- The fingertip's rest on a trumpet's key, also used on its trigger.
- It sits on the top edge of a lever 3 mm thick, whose corners are rounded by 0.6 mm. Datum: the lever's hinge.
- On a key, the plate's centre is 25 mm from the hinge and the straight edge runs to 28 mm. On the trigger they are both 35 mm.
- The keys are 19.5 mm apart and move separately, so neighbouring plates must never touch.
- Load: 40 N from a finger, possibly near the plate's edge.
- Bare skin, sweat, silver plate.
- 800 a year.

A fingertip wants a broad, flat rest, and the next key limits its width. At 16 mm wide, two plates 19.5 mm apart keep 3.5 mm between them. The length is 20 mm, so on a key the plate runs from 15 to 35 mm from the hinge.

The outline is an oval of four tangent arcs, 6.4 mm in radius at the ends and 11.25 mm on the flanks, without corners. The top is flat. The lower edge is rounded by 2 mm. The upper edge is rounded by 0.3 mm, since a square corner would be sharp to a bare fingertip.

It is milled from nickel silver bar, 2.5 mm thick, and brazed to the lever, which runs under at least half its length. The lower rounding keeps the first 2 mm off the lever, so the trigger holds 8 mm. With 40 N right at the side, 7 mm from the lever's edge, the plate bends at 40 x 7 / 8.3 = 34 MPa, even if only these 8 mm are counted.

The part in FreeCAD (millimetres):

```python
"""Key plate. The origin is the middle of its underside, which lies on the lever's edge; x runs along the lever, z up to the finger."""

import math
import FreeCAD as App
import Part
from FreeCAD import Vector

PLATE_LONG = 20
PLATE_W, PLATE_T, PLATE_EDGE = 16, 2.5, 2
PLATE_RIM = 0.3  # rounds the upper edge for a bare fingertip
long = PLATE_LONG

# a four-arc oval
end, side = 0.8 * PLATE_W / 2, PLATE_W / 2
reach = long / 2 - end
flank = (reach**2 + side**2 - end**2) / (2 * (side - end))
angle = math.atan2(flank - side, reach)
x, y = reach + end * math.cos(angle), end * math.sin(angle)  # where the arcs meet

oval = Part.Wire([
    Part.Arc(Vector(x, -y, 0), Vector(long / 2, 0, 0), Vector(x, y, 0)).toShape(),
    Part.Arc(Vector(x, y, 0), Vector(0, side, 0), Vector(-x, y, 0)).toShape(),
    Part.Arc(Vector(-x, y, 0), Vector(-long / 2, 0, 0), Vector(-x, -y, 0)).toShape(),
    Part.Arc(Vector(-x, -y, 0), Vector(0, -side, 0), Vector(x, -y, 0)).toShape(),
])
plate = Part.Face(oval).extrude(Vector(0, 0, PLATE_T))

underside = min(plate.Faces, key=lambda f: f.CenterOfMass.z)
plate = plate.makeFillet(PLATE_EDGE, underside.Edges)
top = max(plate.Faces, key=lambda f: f.CenterOfMass.z)
result = plate.makeFillet(PLATE_RIM, top.Edges)

Part.show(result)
```
